Cartons are pushed up into a drone's open bay and later drop out by their own weight. One guide stands in each corner of the bay. Heights are from the floor, x from the middle plane.

- The carton is 132 mm wide, 336 mm long and 200 mm high, and hangs with its base at height 28.
- The guide lies on an end wall whose inner face is 173 mm from mid-length and reaches to x = 80.5.
- Two M3 screws come through the wall at x = 75, heights 80 and 122, and take nuts on the guide.
- Two 4 mm dowels stand 1 mm out of the wall at x = 75, heights 50 and 110.
- Rails leave free height from 39 to 219.
- Nuts elsewhere on the wall stand 1.5 mm proud, the lowest at x = 58, height 33.5, and screw heads 1.65 mm; the carton must not catch on them.
- The carton may lean on a guide with 15 N, and must never jam, even when damp.
- Make 400 a year, with one pattern for all corners.

The carton has to slide out under its own weight, so low friction against damp card decides the material: acetal, milled from plate.

The guide is an L in section. Its flank, 10 mm deep, stands at x = 68.5, which leaves 2.5 mm beside the carton. Its web is 2.2 mm thick, so the carton's end rides 0.7 mm clear of the nuts on the wall and 0.55 mm clear of the screw heads, and still has 2.8 mm of play at each end.

The flank is 120 mm long, from height 41 to 161, and steadies the carton over about half its height. It opens by 4 mm over the last 12 mm, to lead a crooked carton in. The web's face is bevelled at both ends, from 2.2 mm down to 0.5 mm over the last 12 mm, because a carton pushed up less than 2.2 mm from the end wall would catch on a square lower end. The 0.5 mm that is left is less than the round of a carton's folded edge, which rides over it. The bevel doesn't help at the lowest nut in each corner, which lies below the guide: a carton pushed up less than 1.5 mm from the wall catches on it first. The screw there must go in from the bay instead, with a countersunk head sunk flush in the wall and its nut outside. That change, at x = 58 and height 33.5 in each corner, is asked of the wall's designer; until it is made, a carton can still catch there. The model below leaves out the wall and its screws.

One pattern must fit left and right, so the guide is the same either way up. The screw holes lie 21 mm each side of its middle, and each dowel's relief is repeated opposite, which makes four 4.5 mm holes.

The model, in build123d:

```python
"""Box guide. A corner guide, the same either way up: x across the craft, y its height from the guide's middle, which stands 101 mm above the floor, z from the end wall into the bay."""

from build123d import *

CLEAR = {2: 2.4, 3: 3.4, 4: 4.5, 5: 5.3, 6: 6.6}
BOX = (132, 336, 200)
BULKHEAD_X = 80.5
RAIL_X = 75
FOOT_BOLTS = (80, 122)
FOOT_DOWELS = (50, 110)
GUIDE_X, GUIDE_L, GUIDE_T, GUIDE_WEB, GUIDE_PLAY = 52, 120, 10, 2.2, 2.5  # the web stands proud of the bulkhead's nuts and screws

GUIDE_RELIEFS = [(RAIL_X, s * (z - sum(FOOT_BOLTS) / 2)) for s in (-1, 1) for z in FOOT_DOWELS]

flank = BOX[0] / 2 + GUIDE_PLAY
with BuildPart() as guide:
    with BuildSketch(Plane.YZ.offset(GUIDE_X)):  # the web, bevelled at both ends to lead the box's end in
        Polygon((-GUIDE_L / 2, 0), (GUIDE_L / 2, 0), (GUIDE_L / 2, 0.5), (GUIDE_L / 2 - 12, GUIDE_WEB), (12 - GUIDE_L / 2, GUIDE_WEB), (-GUIDE_L / 2, 0.5), align=None)
    extrude(amount=BULKHEAD_X - GUIDE_X)
    with BuildSketch():  # the flank opens at both ends, to lead the box in
        Polygon((BULKHEAD_X, -GUIDE_L / 2), (BULKHEAD_X, GUIDE_L / 2), (flank + 4, GUIDE_L / 2), (flank, GUIDE_L / 2 - 12), (flank, 12 - GUIDE_L / 2), (flank + 4, -GUIDE_L / 2), align=None)
    extrude(amount=GUIDE_T)
    with Locations(*[(RAIL_X, s * (FOOT_BOLTS[1] - FOOT_BOLTS[0]) / 2) for s in (-1, 1)]):
        Hole(CLEAR[3] / 2)
    with Locations(*GUIDE_RELIEFS):  # clear the dowels' ends
        Hole(CLEAR[4] / 2)

result = guide.part
```
